A mobile robot's chassis is a steel trough with a swivel castor on each side at the rear. This part carries one castor from the trough's side. 100 are needed a year.

Measured from the castor's swivel axis:
- The trough's vertical side lies 71 mm inboard.
- The castor's top plate is 77 mm across the robot, 67 mm along it and 2.5 mm thick. Its four M8 screws, 12 mm long, come from below at 61.5 x 51.5 mm.
- The castor's seat is level, 100 mm above the floor.
- A vertical rib 4.8 mm thick stands above the part on the centre line, from the trough to 35 mm outboard.
- A cover stands 85 mm outboard.

The castor pushes up with at most 1,000 N, shock included, and its wheel can trail 30 mm outboard. Indoor use.

The part is a short bracket loaded upward at up to 71 + 30 = 101 mm from its root. A flat plate of S235, laser-cut and welded to trough and rib, does this without a bend.

- **Thickness 9.53 mm.** The screws reach 9.5 mm past the castor's plate, so M8 threads through the full thickness use all of them and nothing stands out on top. No nuts have to be held beside the rib.
- **Width 76 mm.** At the root the rounded corners leave 70 mm: 101 N m on 70 x 9.53²/6 = 1,060 mm³ gives 95 MPa, even if the rib carried nothing. S235 yields at 235 MPa.
- **Length 113 mm.** It runs from the trough to 42 mm past the swivel axis, 3.5 mm beyond the castor's plate and well inside the cover.

The corners are rounded to 3 mm. The four holes are cut in the same program as the outline and then tapped.

CAD program (FreeCAD, mm):

```python
"""Castor shelf."""

import FreeCAD as App
import Part
from FreeCAD import Vector

TUB_W = 270
CASTOR_X = 206
CASTOR_BOLTS = (61.5, 51.5)
CASTOR_PAD, CASTOR_PAD_T = (84, 76), 9.53
SIDES = (1, -1)


def grid(dx, dy, x=0, y=0):
    return [(x + a * dx / 2, y + b * dy / 2) for a in SIDES for b in SIDES]


x0 = TUB_W / 2 - CASTOR_X
x1 = CASTOR_PAD[0] / 2

pad = Part.makeBox(x1 - x0, CASTOR_PAD[1], CASTOR_PAD_T, Vector(x0, -CASTOR_PAD[1] / 2, 0))
corners = [e for e in pad.Edges if e.BoundBox.ZLength > CASTOR_PAD_T / 2]
pad = pad.makeFillet(3, corners)

holes = [Part.makeCylinder(8 / 2, CASTOR_PAD_T, Vector(x, y, 0)) for x, y in grid(*CASTOR_BOLTS)]
pad = pad.cut(holes)

result = pad
Part.show(result)
```
